- Carries the two front castors of a small sorting robot and ties the front ends of two arms together.
- Datum: midway between the castors' swivel axes; x forward, y left.
- The castors stand at y = ±55. Each has a 42 x 42 mm top plate with four M4 clearance holes on 32 x 32 mm, and is screwed on from below; the other side can't be reached with a spanner afterwards.
- The arms are 8 mm wide, at y = ±94, with their tops level with the castor plates' tops. Each has two M4 threads at x = ±14.
- Load per castor: 20 N steady, 60 N in bumps.
- Dusty indoor hall, 2,000 a year.

Arm tops and castor plates lie in one plane, so a flat plate does the job: 46 x 200 mm, 3 mm thick, laser-cut with no bends.

The castor screws come from below with no spanner above, so their eight holes are 5.4 mm for M4 clinch nuts. 5052 is soft enough for the nuts to bite and strong enough for the load. Four 4.5 mm holes take the screws into the arms.

Each castor stands 39 mm inside its arm. A 60 N bump gives 2.3 N·m, and across two nut holes 35 mm of width remain, so the stress is about 44 MPa, well below yield. Under the steady 20 N the middle gives about 0.5 mm, which a castor doesn't mind.

The width of 46 mm covers the castor plates with 2 mm to spare on each side, and the corners are rounded to 3 mm.

The part in build123d (millimetres):

```python
"""Castor crossbar."""

from build123d import *

CASTOR_Y = 55
CLEAR, CLINCH = {3: 3.4, 4: 4.5}, {3: 4.2, 4: 5.4}
CASTOR_BOLTS = (32, 32)
BRIDGE_W = 46
RAIL_Y = 94
CROSSBAR_T, CROSSBAR_HALF, CROSSBAR_BOLTS = 3, 100, (28, 2 * RAIL_Y)


def grid(size, about=(0, 0)):
    """The four corners of a hole pattern."""
    return [(about[0] + i * size[0] / 2, about[1] + j * size[1] / 2) for i in (-1, 1) for j in (-1, 1)]


SIDES = (1, -1)  # left, right


def castor_holes(x=0):
    return [place for side in SIDES for place in grid(CASTOR_BOLTS, (x, side * CASTOR_Y))]


with BuildPart() as crossbar:
    with BuildSketch():
        RectangleRounded(BRIDGE_W, 2 * CROSSBAR_HALF, 3)
        for places, d in ((castor_holes(), CLINCH[4]), (grid(CROSSBAR_BOLTS), CLEAR[4])):
            with Locations(*places):
                Circle(d / 2, mode=Mode.SUBTRACT)
    extrude(amount=CROSSBAR_T)

result = crossbar.part
```
